- Does two jobs on a tracked carrier: it clamps the outer end of a wheel axle to the frame plate, and it holds a side guard away from that plate.
- Datum: the frame plate's outer face. The plate is 12 mm thick, with a 13.5 mm hole, or a slot of that width at the idler.
- The axle's end lies 14 mm inward of the datum, or 15.5 at the idler. It is tapped M12, 24 deep.
- A packing washer, nominally 2 mm thick and chosen to suit, fills the gap behind the plate. It bears on the axle's end, or at the idler on the leg of the yoke that holds the axle.
- The guard's inner face is 54 mm outward. It is 4 mm thick and held by an M8 × 16 screw.
- Clamping torque 40 N m, about 17 kN.
- A fitter may stand on the guard: 900 N downward, possibly all on one stud.
- Wet grit; it must come undone after years.
- 840 a year, 14 to a machine.

Making clamp screw and spacer one piece saves a joint at each of fourteen places. It is round throughout, so it is turned from C45 bar, drilled across and zinc plated.

The body is 24 mm across and 54 long. Its shoulder covers the 13.5 mm hole and resists the fitter's weight: 900 N × 56 mm, to the middle of the guard, is 50 N m, while 17 kN on that ring-shaped face keeps it shut up to 67 N m. The thread is therefore not bent to and fro.

The M12 end is 32 long, which gives 18 mm in a roller's axle and 16.5 in the idler's, without touching bottom. A 9.6 mm undercut behind the shoulder lets it seat flat.

An M8 thread, 18 deep, takes the guard's screw. Below it an 8 mm cross hole takes a tommy bar, which still grips when dirt has spoilt any flats.

CAD program (CadQuery, mm):

```python
"""Guard stud. Holds an axle's outer end, and stands the guard off the frame."""

import cadquery as cq

TRACK_X = 545
FRAME_GAP = 104
FRAME_THICK = 12
FRAME_PLAY = 2                                                             # the plates stand that much wider; a packing washer, chosen to suit, takes it up at each axle
FRAME_OUT = TRACK_X + FRAME_GAP / 2 + FRAME_PLAY + FRAME_THICK
GUARD_X = 665
STUD_LENGTH, STUD_THREAD = GUARD_X - FRAME_OUT, 32
STUD_PROFILE = [(0, -STUD_THREAD), (5, -STUD_THREAD), (6, 1 - STUD_THREAD), (6, -6), (4.8, -6), (4.8, 0), (12, 0), (12, STUD_LENGTH - 1), (11, STUD_LENGTH), (0, STUD_LENGTH)]

stud = cq.Workplane("XZ").polyline(STUD_PROFILE).close().revolve(360, (0, 0, 0), (0, 1, 0))
tap = cq.Workplane("XY", origin=(0, 0, STUD_LENGTH)).circle(8 / 2).extrude(-18)
drill = cq.Workplane("YZ", origin=(0, 0, 20)).circle(8 / 2).extrude(12, both=True)      # the cross hole takes a tommy bar

result = stud.cut(tap).cut(drill)
```
